The hinged arm of a mini stapler (200,000 a year) carries staples, feed and plunger. Distances run forward from the hinge axis, heights from the underside, which passes through it.

- Hinge: 2.5 mm pin, cheeks 15.1 mm apart; the base, 5.5 mm below the axis, must stop the arm 11° open.
- Rail: flanges 12.8 mm wide, tops 1.3 mm high, from 4.2 to 45.3 mm, with edge notches 2.4 mm long at 8 and 24 mm and 2.05 mm long at 40 mm.
- Nose plate: 1 mm thick, rear face at 43.25 mm, 12.2 mm wide up to 4.1 mm, then 9.4 mm up to 9.5 mm; it rises 0.2 mm.
- Staples and follower: 9.4 mm wide, tops at 6.5 mm; a 5.8 mm wide fork, never further forward than 17 mm, stands up from the follower, which leaves rearward.
- Stem: 5.5 mm, upright at 43 mm, stroke 7.3 mm. Its cross pin points forward, 20.3 mm high at rest, is 2.35 mm thick from 47.75 mm on, and can bring 150 N. The stem drives a blade 0.4 mm thick and 9.4 mm wide, centred at 43 mm, its shoulders 13.8 mm high at rest.
- Springs: one round the stem (8 mm inside, seat at 25 mm), one pulling rearward with 4 N at 19 mm.

So many seats in one light piece call for an ABS moulding. The mould opens along the stem, with slides for the two hinge holes and the front slot.

The staple channel is 9.7 mm wide and drafted, which leaves a staple 0.16 to 0.26 mm. Lips 6.8 mm high hold strip and follower down. The 6.4 mm gap between them passes the fork, and a bridge ties them.

The bore is tightest at its top, 5.65 mm. A 1 mm spigot there lengthens the guide and centres the spring.

The front slot is closed at both ends, so it stops the pin both ways. At 150 N the pin's thick end bears on the outer 1.5 mm of wall with 150 / (2.35 × 1.5) = 43 MPa, close to the yield of ABS, so this needs a test.

Six 2 mm pegs are hot-staked over the rail's flanges. The rear hook stands over a window, through which the mould reaches its underside. Two heels behind the hinge stop the arm at 11°.

CAD program (CadQuery, mm):

```python
"""Arm. The origin is on the hinge axis; x runs rearward, so places forward of the hinge are negative."""

from math import cos, radians, sin, sqrt, tan

import cadquery as cq

STAPLE_PITCH = 0.5
BASE_L = 60.5
BASE_H = 5.5
DRAFT = 0.6
WALL = 2
HINGE_Z = 11
OPEN = 11
ARM_DRAFT, ARM_W, ARM_H, NOSE_X, NOSE_CHAMFER = 1, 15, 12.5, -49.5, 3
TOWER_X, TOWER_H, DRIVE_X, STOP_Z = -36, 25, -43, 20.3
SHOULDER_X, SHOULDER_R, TAIL_X, TAIL_R = -1.5, 4, -2.5, 9
HOOK_END, HOOK_Z, HOOK_H = -32.6, 19, 3.2
HOOK_X, HOOK_W, HOOK_SHANK, HOOK_NIB, RELIEF_X, RELIEF_W = -35.5, 5.6, 1.5, 0.5, -37.1, 7.2
EAR_R, HEEL_XS = 4, (2.5, 5.5)
CHANNEL_W, LIP_Z, LIP_T, SLOT_W, BRIDGE_XS = 9.7, 6.8, 1.5, 6.4, (-19.5, -17.5)
MOUTH_XS, MOUTH_FLARE, LIP_END, LIP_RAMP = (1.5, 4.5), 0.8, 0.5, (2, 0.8)
CORING_X, CORING_Y, CORING_D, NOTCH_W, NOTCH_H, STOP_SLOT = -39.5, 3.6, 2.2, 6.4, 8.5, 2.6
BORE_D, BORE_DRAFT, SPIGOT_D, SPIGOT_H = 5.65, 0.5, 7.7, 1
PEG_XS, PEG_Y, PEG_D, PEG_HEAD_D, PEG_HEAD_H = (-40, -24, -8), 6.2, 2, 3.4, 0.7
RAIL_T = 0.4
RAIL_END = -4.2
FLOOR_W = 12.8
FLOOR_Z = 1.3
HORN_L = 1
PLATE_T = 1
PLATE_TOP = 9.5
PLATE_EAR_W = 12.2
PLATE_EAR_H = 2.8
CRADLE_Z = 6.8
PLATE_FLOAT = 0.2  # the paper lifts the nose plate this far off the rail, and only then can the stem reach the notch in its top, CRADLE_Z high
PLATE_X = DRIVE_X - STAPLE_PITCH / 2
FRONT_X = PLATE_X - PLATE_T
HORN_X = FRONT_X - HORN_L
STOP_FREE_D = 2.35
STROKE = 7.3
BLADE_T = 0.4
BLADE_PLAY = 0.1
STEM_Z = CRADLE_Z + PLATE_FLOAT + STROKE
PIN_HOLE = 2.6


def span(x0, x1, width, z=0):
    """A level rectangle from x0 to x1."""
    return cq.Workplane("XY", origin=((x0 + x1) / 2, 0, z)).rect(x1 - x0, width)


def flared(x0, x1, width, z, height, draft):
    """A block that starts as a level rectangle at z and widens by the draft, up or down."""
    grow = 2 * abs(height) * tan(radians(draft))
    return (
        span(x0, x1, width, z)
        .workplane(offset=height)
        .rect(x1 - x0 + grow, width + grow)
        .loft(ruled=True)
    )


def channel_plan(x0):
    """The staple channel from x0 back. It flares at the tail, to lead in strip and follower."""
    y = CHANNEL_W / 2
    half = [(x0, y), (MOUTH_XS[0], y), (MOUTH_XS[1], y + MOUTH_FLARE), (TAIL_R, y + MOUTH_FLARE)]
    return cq.Wire.makePolygon([cq.Vector(u, -v, 0) for u, v in half] + [cq.Vector(u, v, 0) for u, v in half[::-1]], close=True)


def arm_hollow():
    """What is open from below: staple channel, seats of rail and nose plate, blade slot, bore, coring and the front notch."""
    lean = tan(radians(DRAFT))
    front = FRONT_X - PLATE_TOP * lean
    lips = (
        cq.Workplane("XZ", origin=(0, ARM_W, 0))
        .polyline([
            (NOSE_X, LIP_Z), (LIP_END - LIP_RAMP[0], LIP_Z), (LIP_END, LIP_Z + LIP_RAMP[1]),
            (LIP_END + 0.1, TAIL_R), (NOSE_X, TAIL_R),
        ])
        .close()
        .extrude(2 * ARM_W)
    )
    hollow = cq.Workplane(obj=channel_plan(PLATE_X)).toPending().extrude(TAIL_R, taper=DRAFT).cut(lips)
    hollow = hollow.union(span(HORN_X - 0.15, RAIL_END + 0.3, FLOOR_W + 0.2).extrude(FLOOR_Z))
    hollow = hollow.union(
        span(front, PLATE_X + 0.15, PLATE_EAR_W + 0.3).extrude(FLOOR_Z + PLATE_EAR_H + PLATE_FLOAT, taper=DRAFT)
    )
    # The slot's front wall bears the nose plate's top; its rear wall keeps the blade's land on the first staple
    hollow = hollow.union(
        span(front, DRIVE_X + BLADE_T / 2 + BLADE_PLAY + LIP_Z * lean, CHANNEL_W + 0.2).extrude(STEM_Z, taper=DRAFT)
    )
    bore_h = TOWER_H + SPIGOT_H
    hollow = hollow.union(
        cq.Workplane("XY", origin=(DRIVE_X, 0, 0))
        .circle(BORE_D / 2 + bore_h * tan(radians(BORE_DRAFT)))
        .extrude(bore_h, taper=BORE_DRAFT)
    )
    hollow = hollow.union(
        cq.Workplane("XY", origin=(0, 0, LIP_Z))
        .pushPoints([(CORING_X, CORING_Y), (CORING_X, -CORING_Y)])
        .circle(CORING_D / 2)
        .extrude(TOWER_H - WALL - LIP_Z, taper=DRAFT)
    )
    hollow = hollow.union(span(NOSE_X - 0.5, DRIVE_X, NOTCH_W).extrude(NOTCH_H, taper=DRAFT))
    # The window under the hook, through which the mould reaches its underside
    z = HOOK_Z - HOOK_H / 2
    return hollow.union(flared(RELIEF_X, HOOK_END + 0.2, RELIEF_W, z, LIP_Z - z, 2.1))


def stop_slot():
    """The stop pin's slot in the tower's front, whose ends stop the plunger both ways."""
    length = STROKE + STOP_FREE_D
    grow = 2 * BASE_L * tan(radians(DRAFT))
    return (
        cq.Workplane("YZ", origin=(FRONT_X, 0, STOP_Z - STROKE / 2))
        .slot2D(length, STOP_SLOT, 90)
        .workplane(offset=-BASE_L)
        .slot2D(length + grow, STOP_SLOT + grow, 90)
        .loft(ruled=True)
    )


def pegs(d, z, height):
    """Six rounds along the edges of the rail's seat, from z down."""
    return (
        cq.Workplane("XY", origin=(0, 0, z - height))
        .pushPoints([(x, side * PEG_Y) for x in PEG_XS for side in (1, -1)])
        .circle(d / 2)
        .extrude(height)
        .intersect(cq.Workplane("XY").box(2 * BASE_L, FLOOR_W + 0.2, BASE_L))
    )


staked = True

lean, turn = tan(radians(ARM_DRAFT)), radians(OPEN)
drop = HINGE_Z - BASE_H
heel = [(x * cos(turn) + drop * sin(turn), x * sin(turn) - drop * cos(turn)) for x in HEEL_XS]

tower = (
    cq.Workplane("XY")
    .polyline([
        (NOSE_X, ARM_W / 2 - NOSE_CHAMFER), (NOSE_X, NOSE_CHAMFER - ARM_W / 2), (NOSE_X + NOSE_CHAMFER, -ARM_W / 2),
        (TOWER_X, -ARM_W / 2), (TOWER_X, ARM_W / 2), (NOSE_X + NOSE_CHAMFER, ARM_W / 2),
    ])
    .close()
    .extrude(TOWER_H, taper=ARM_DRAFT)
)
tower = tower.faces(">Z").edges(">X").fillet(2)
tower = (
    tower.edges()
    .filter(lambda e: e.Center().z > 1 and abs(e.Center().y) > 1 or e.Center().x < DRIVE_X and e.Center().z > ARM_H)
    .fillet(0.8)
)

notch = (SHOULDER_X, sqrt(TAIL_R**2 - (SHOULDER_X - TAIL_X) ** 2))
half = [(ARM_W / 2 - ARM_H * lean, -ARM_H), (ARM_W / 2, 0), (ARM_W / 2 - TOWER_H * lean, TOWER_H)]
section = (
    cq.Workplane("YZ", origin=(-BASE_L, 0, 0))
    .polyline(half + [(-u, v) for u, v in half[::-1]])
    .close()
    .extrude(2 * BASE_L)
)
beam = (
    cq.Workplane("XZ", origin=(0, ARM_W, 0))
    .moveTo(-EAR_R, 0)
    .lineTo(DRIVE_X, 0)
    .lineTo(DRIVE_X, ARM_H)
    .lineTo(SHOULDER_X - SHOULDER_R, ARM_H)
    .radiusArc(notch, SHOULDER_R + 0.1)
    .radiusArc((TAIL_X + TAIL_R, 0), TAIL_R)
    .lineTo(*heel[1])
    .lineTo(*heel[0])
    .lineTo(0, -EAR_R)
    .radiusArc((-EAR_R, 0), EAR_R + 0.1)
    .close()
    .extrude(2 * ARM_W)
    .intersect(section)
)
beam = beam.edges().filter(lambda e: e.Center().z > LIP_Z and abs(e.Center().y) > SLOT_W).fillet(0.5)

arm = tower.union(beam)
# The spigot centres the plunger spring and lengthens the stem's guide
arm = arm.union(
    cq.Workplane("XY", origin=(DRIVE_X, 0, TOWER_H)).circle(SPIGOT_D / 2).extrude(SPIGOT_H, taper=ARM_DRAFT)
)
# The trough, and the follower's slot between the lips, which a bridge ties
arm = arm.cut(flared(TOWER_X - 0.1, TAIL_R, CHANNEL_W, LIP_Z + LIP_T, ARM_H - LIP_Z - LIP_T, ARM_DRAFT))
for x0, x1 in ((HOOK_END, BRIDGE_XS[0]), (BRIDGE_XS[1], TAIL_R)):
    arm = arm.cut(span(x0, x1, SLOT_W, LIP_Z).extrude(LIP_T))
depth = EAR_R + 2
plan = channel_plan(-TAIL_R)
mouth = plan.offset2D(depth * tan(radians(DRAFT)), "intersection")[0].translate(cq.Vector(0, 0, -depth))
arm = arm.cut(cq.Workplane(obj=cq.Solid.makeLoft([plan, mouth], True)))
arm = arm.cut(arm_hollow()).cut(stop_slot())
# The pegs stand in the rail's notches and are hot-staked over its flanges
spread = 1 if staked else pegs(PEG_HEAD_D, 0, 1).val().Volume() / pegs(PEG_D, 0, 1).val().Volume()
arm = arm.union(pegs(PEG_D, FLOOR_Z, RAIL_T + spread * PEG_HEAD_H))
if staked:
    arm = arm.union(pegs(PEG_HEAD_D, FLOOR_Z - RAIL_T, PEG_HEAD_H))
# The hook stands in a shallow relief, in which the feed spring's loop lies
arm = arm.cut(flared(RELIEF_X, HOOK_X, RELIEF_W, HOOK_Z - HOOK_H / 2, TOWER_H, DRAFT))
y = HOOK_W / 2
hook = (
    cq.Workplane("XY", origin=(0, 0, HOOK_Z - HOOK_H / 2))
    .polyline([
        (RELIEF_X - 0.5, y), (RELIEF_X - 0.5, y - HOOK_SHANK), (HOOK_X, y - HOOK_SHANK), (HOOK_X, HOOK_SHANK - y),
        (HOOK_X - HOOK_NIB, 1 - y), (HOOK_X - HOOK_NIB, -y), (HOOK_END, -y), (HOOK_END, y),
    ])
    .close()
    .extrude(HOOK_H, taper=DRAFT)
)
arm = arm.union(hook)
arm = (
    arm.edges("|Y")
    .filter(lambda e: (e.Center() - cq.Vector(HOOK_END, 0, HOOK_Z + HOOK_H / 2)).Length < 0.2)
    .fillet(0.8)
)
arm = arm.cut(cq.Workplane("XZ", origin=(0, ARM_W, 0)).circle(PIN_HOLE / 2).extrude(2 * ARM_W))

result = arm
```
